A demolition robot's sheet-metal cover, about 35 kg with its fittings, drops over the machine and is held at four points, two on each side; this part is one of them. It stands on the top of an 8 mm steel deck, near its edge. The cover's wall is 2 mm thick, and its inner face hangs 2 mm outside the deck's edge. An M10 x 16 screw enters horizontally from outside, 18 mm above the deck, through an 11 mm hole and a 0.9 mm washer. Allow for a sideways knock of 1 kN at one point, constant vibration and wet dust. The cover comes off for repairs, so the joint is undone many times. That makes 200 pieces a year.

The screw can only be reached from outside, so the lug itself has to hold the thread. A 10 mm S355 plate gives an M10 a full diameter of thread, enough for repeated use, and needs no loose nut behind the cover.

The blank is 30 mm wide and 33 mm high, with the thread 18 mm above its straight foot, which is welded to the deck. A knock of 1 kN bends the foot with 18 N m. The lug's outer face lies against the cover, so 2 mm of its thickness stand out over the deck's edge and only 8 mm rest on the deck. On 30 x 8² / 6 = 320 mm3 that is 56 MPa, far below the 355 MPa at which the steel yields. The outer weld lies under the overhang, and must not stand out past the lug's face, or the cover will not seat.

The two upper corners have a 10 mm radius. Laser cutting gives outline and hole in one pass, and tapping is the only machining.

CAD program (build123d, mm):

```python
"""Shell lug. The origin is on the thread's axis, in the middle of the plate's thickness; z points up, and the foot stands on the deck at z = -18."""

from build123d import *

def outline(points, plane=Plane.XY, holes=()):
    """A polygon through (x, y) or (x, y, corner radius), less round holes (x, y, d)."""
    with BuildSketch(plane) as sketch:
        Polygon(*[p[:2] for p in points], align=None)
        for x, y, *radius in points:
            if radius:
                fillet(sketch.vertices().sort_by_distance((x, y, 0))[0], radius[0])
        for x, y, d in holes:
            with Locations((x, y)):
                Circle(d / 2, mode=Mode.SUBTRACT)
    return sketch.sketch


DECK_Z, DECK_T = 348, 8
DECK_TOP = DECK_Z + DECK_T
SHELL_BOLTS = [(-192, 374), (273, 374)]
SHELL_LUG_T = 10

with BuildPart() as lug:
    extrude(outline([(-15, DECK_TOP - SHELL_BOLTS[0][1]), (15, DECK_TOP - SHELL_BOLTS[0][1]), (15, 15, 10), (-15, 15, 10)], Plane.XZ, [(0, 0, 10)]), amount=SHELL_LUG_T / 2, both=True)

result = lug.part
```
